This part hangs the motor on a pump's casing and lets drips from the shaft seal escape. In mm, x runs forward from the motor's face and z up; angles are from the top toward -y.

- Motor, x = 0: face 168 across, pilot 114.3 × 4 high, four 3/8-16 × 1 in screws on 149.2 from 45°
- Casing, x = 69: eight 3/8-16 screws on 190 from 22.5°. Two of them must also push the joint apart, against solid iron on 182 at 135° and 315°
- Seal cover: rim 164.94, standing 4 behind the casing's face; four 5/16-18 × 1 in screws from behind, on 143 from 67.5°. Its hub, within 92 across, reaches back to x = 23.4; its dished back collects water

The cover's rim pushes rearward with 38.5 kN in the pressure test. The motor's weight bends the bracket with about 40 N m. No 12 mm test finger may reach the shaft. Damp rooms, 40 °C; 3,000 a year.

Two flanges on a tube do the job, and sand-cast grey iron forms them with the drain slots in one piece. Faces and registers are then turned.

A 114.36 mm recess fits over the motor's pilot, and a 165 mm recess, 4 mm deep, centres the cover. The cover's push lands just inside the casing screws, so the flange bends over a short arm. It is 15 mm thick at those screws and 13.5 mm behind the cover.

The tube is 114 mm outside with an 8 mm wall. Through the slots its section modulus is about 51,000 mm³, so 40 N m gives 0.8 MPa. Three slots at the bottom, 26 × 10 mm, drain the seal's room and are too narrow for the finger. An 8 mm hole below them empties the cover's back. The three ribs therefore stand at top and sides only.

Between the flanges 40.5 mm stays free, enough to slip in a 1 in screw with its head. Two tapped holes take the jacking screws.

The model, in CadQuery:

```python
"""Bracket. x = 0 bears on the motor's face, round the NEMA JM pilot. The large flange bears flat on the casing, and its recess holds the cover."""

from math import cos, radians, sin
import cadquery as cq

UNC_38 = (9.525, 1.588)
IRON_STOCK = 2.5
QUARTERS = (45, 135, 225, 315)
CHAMBER_D = 165
CASE_SCREWS = 8
CASE_PCD = 190
CASE_ANGLES = [(k + 0.5) * 360 / CASE_SCREWS for k in range(CASE_SCREWS)]
RIB_T = 8
RIB_EDGE = 3
COVER_RECESS = 4
PILOT_PLAY = 0.06
COVER_PCD = 143
COVER_ANGLES = CASE_ANGLES[1::2]
COVER_HOLE = 8.7
JACK_PCD, JACK_ANGLES = 182, (135, 315)    # two casing screws, run into these holes, push bracket and cover out of the casing
BRACKET_D, BRACKET_T, BRACKET_L, BRACKET_RIBS, MOTOR_FLANGE_T = 232, 15, 69, (0, 90, 270), 11
LANTERN_D, LANTERN_WALL, SCREW_HOLE, SCREW_LAND_D, LAND_CORNER, WEEP_D, WEEP_PCD = 114, 8, 10.3, 171, 0.8, 8, 142
LANTERN_SLOTS, LANTERN_SLOT = (150, 180, 210), (26, 10)
JM_PILOT = 114.3
JM_PILOT_H = 4
JM_PCD = 149.2
SHELL_D = 168


def outward(angle, r=0, x=0):
    """The plane that looks away from the shaft at this angle and radius."""
    way = cq.Vector(0, -sin(radians(angle)), cos(radians(angle)))
    return cq.Plane(origin=way * r + cq.Vector(x, 0, 0), xDir=(1, 0, 0), normal=way)


def meridian(angle):
    """The plane through the shaft at this angle; points on it are (x, radius)."""
    return cq.Plane(origin=(0, 0, 0), xDir=(1, 0, 0), normal=(0, -cos(radians(angle)), -sin(radians(angle))))


SEAM = meridian(200)    # round castings are revolved from here, clear of their ribs


def drills(x, pcd, angles, diameter, depth):
    """Round cutters on a bolt circle round the shaft, running along it from x."""
    places = [(-pcd / 2 * sin(radians(a)), pcd / 2 * cos(radians(a))) for a in angles]
    return cq.Workplane("YZ", origin=(x, 0, 0)).pushPoints(places).circle(diameter / 2).extrude(depth)


def outline(points):
    """A closed sketch through (u, v) corners; a third number rounds that corner."""
    corners = [p[:2] for p in points]
    sketch = cq.Sketch().polygon(corners + corners[:1])
    for u, v, radius in (p for p in points if len(p) == 3):
        sketch = sketch.reset().vertices(cq.selectors.NearestToPointSelector((u, v, 0))).fillet(radius)
    return sketch.reset()


def turned(points, plane):
    """A round solid: the outline through (x, radius) corners, revolved about the shaft."""
    return cq.Workplane(plane).placeSketch(outline(points)).revolve(360, (0, 0, 0), (1, 0, 0))


def slab(points, plane, thickness, edge):
    """A cast rib or web, centred on its plane, with rounded edges."""
    return (
        cq.Workplane(plane)
        .workplane(offset=-thickness / 2)
        .placeSketch(outline(points))
        .extrude(thickness)
        .faces(cq.selectors.ParallelDirSelector(plane.zDir))
        .edges()
        .fillet(edge)
    )


def blend(casting, shape, radius):
    """Adds shape to the casting, with a fillet round its root."""
    def at_root(edge):
        middle = cq.Vertex.makeVertex(*edge.positionAt(0.5).toTuple())
        return max(middle.distance(casting.val()), middle.distance(shape.val())) < 1e-3

    return casting.union(shape).edges().filter(at_root).fillet(radius)


def bracket_spool():
    """The bracket's outside as cast: two flanges, the tube between them and three ribs."""
    s, tube, back = IRON_STOCK, LANTERN_D / 2, BRACKET_L - BRACKET_T - IRON_STOCK
    small, large = SHELL_D / 2 + s, BRACKET_D / 2 + s
    spool = turned([(-s, 0), (-s, small - 0.2), (MOTOR_FLANGE_T, small + 0.3), (MOTOR_FLANGE_T, tube, 5), (back, tube, 6), (back, large + 0.4),
                    (BRACKET_L + s, large - 0.3), (BRACKET_L + s, 0)], SEAM)
    for angle in BRACKET_RIBS:
        rib = slab([(4, tube - 6, 3.5), (4, 74.5, 3.5), (back + 7, 83.5, 3.5), (back + 7, tube - 6, 3.5)], meridian(angle), RIB_T, RIB_EDGE)
        spool = blend(spool, rib, 3)
    return spool


def bracket_room():
    """The room round the seal that the bracket's core forms, with three drain slots too narrow for a finger."""
    s, bore, recess = IRON_STOCK, LANTERN_D / 2 - LANTERN_WALL, BRACKET_L - COVER_RECESS
    room = turned([(-s, 0), (-s, JM_PILOT / 2 - s), (JM_PILOT_H + 0.5 - s, JM_PILOT / 2 - s, 2), (JM_PILOT_H + 0.5 - s, bore, 2),
                   (recess + s, bore, 2), (recess + s, CHAMBER_D / 2 - s, 2), (BRACKET_L + s, CHAMBER_D / 2 - s), (BRACKET_L + s, 0)], "XY")
    for angle in LANTERN_SLOTS:
        plane = outward(angle, bore - 3, (MOTOR_FLANGE_T + BRACKET_L - BRACKET_T - s) / 2)
        room = room.union(cq.Workplane(plane).slot2D(*LANTERN_SLOT).extrude(LANTERN_WALL + 4))
    return room


pilot, floor, recess, back = (JM_PILOT + PILOT_PLAY) / 2, JM_PILOT_H + 0.5, BRACKET_L - COVER_RECESS, BRACKET_L - BRACKET_T
small, large, land, seat = SHELL_D / 2, BRACKET_D / 2, SCREW_LAND_D / 2, CHAMBER_D / 2
machined = turned([(0, pilot + 0.5), (0, small, 0.5), (MOTOR_FLANGE_T + 1, small), (MOTOR_FLANGE_T + 1, land), (back, land, LAND_CORNER),
                   (back, large, 1), (BRACKET_L, large, 1), (BRACKET_L, seat + 0.5), (BRACKET_L - 0.5, seat), (recess, seat), (recess, 0),
                   (floor, 0), (floor, pilot), (0.5, pilot)], SEAM)

result = (
    bracket_spool()
    .cut(bracket_room())
    .intersect(machined)
    .cut(drills(BRACKET_L, WEEP_PCD, [180], WEEP_D, -(BRACKET_T + IRON_STOCK + 1)))    # empties the cover's back
    .cut(drills(0, JM_PCD, QUARTERS, SCREW_HOLE, MOTOR_FLANGE_T))
    .cut(drills(back, CASE_PCD, CASE_ANGLES, SCREW_HOLE, BRACKET_T))
    .cut(drills(BRACKET_L, JACK_PCD, JACK_ANGLES, UNC_38[0], -(BRACKET_T + 1)))
    .cut(drills(recess, COVER_PCD, COVER_ANGLES, COVER_HOLE, -BRACKET_T))
)
```
